- Passes a fingertip's press from outside a trip unit's case to two push switches on the circuit board inside.
- Datum: the axis of the lower switch. The upper switch is 22 above it.
- Case wall: 2.5 thick, with a window of 5.4 x 5.4 (corners R2.6) over the lower switch and one of 5.4 x 11.4 (R2.2) over the upper.
- The board's face lies 6.5 behind the wall's inner face. The switches stand 2.25 high on it; the board is bare beside and between them.
- Room between wall and board: 8 left, 3.6 right, 9 below and 35 above the datum.
- The keys should stand slightly proud of the case, return by themselves and not fall out. The case is closed from the rear, with the board holding everything in place.
- Indoors, IP20; 4000 a year.

Two keys must move separately yet go in as one piece, with no springs or clips. A silicone moulding does both: a 1 mm mat joins the keys, bends under a press and springs back.

- **Keys:** 5 x 5 and 5 x 11, so 0.2 is left all round in the windows. They stand 0.8 proud of the case and taper by 1°, which frees them from both mould and window. The mat is wider than the windows, so nothing can be pulled out.
- **Stems:** 3 mm thick and 3.25 long. Mat, stem and switch add up to 1 + 3.25 + 2.25 = 6.5, the whole space, so a press acts without idle travel.
- **Feet:** five, each 5.5 long, stand on the bare board and hold the mat against the wall. One stands between the keys, so that pressing one does not drag the other down.

CAD program (CadQuery, mm):

```python
"""Keypad. A mat on feet behind the case's face; each key has a stem on its switch.
The lower switch's axis lies at x = 45, z = 265; z points up and y to the rear, towards the board."""

import cadquery as cq

WALL = 2.5
UNIT_FACE = -44
BOARD_FACE = -35
TEST_X = 45
KEYS = {(TEST_X, 287): (5, 11, 2), (TEST_X, 265): (5, 5, 2.4)}
KEY_MAT, KEY_PROUD, KEY_SWITCH = 1, 0.8, 2.25
MAT, MAT_FEET = (38, 48.3, 258, 295), [(40, 260), (40, 270), (TEST_X, 276), (40, 282), (40, 293)]


def bosses(y, d, centres, depth, draft):
    """Round bosses from y towards the board; their walls lean in."""
    return (
        cq.Workplane("ZX", origin=(0, y, 0))
        .pushPoints([(z, x) for x, z in centres])
        .circle(d / 2)
        .extrude(depth, taper=draft)
    )


face = UNIT_FACE + WALL
back, room = face + KEY_MAT, BOARD_FACE - face - KEY_MAT

x0, x1, z0, z1 = MAT
result = (
    cq.Workplane("XZ", origin=(0, back, 0))
    .center((x0 + x1) / 2, (z0 + z1) / 2)
    .rect(x1 - x0, z1 - z0)
    .extrude(KEY_MAT)
    .edges("|Y")
    .fillet(2)
)

for (x, z), (w, h, r) in KEYS.items():
    key = (
        cq.Workplane("XZ", origin=(x, face, z))
        .placeSketch(cq.Sketch().rect(w, h).vertices().fillet(r))
        .extrude(WALL + KEY_PROUD, taper=1)
    )
    result = result.union(key)

result = result.union(bosses(back, 3, KEYS, room - KEY_SWITCH, 2))
result = result.union(bosses(back, 2.8, MAT_FEET, room, 2))
```
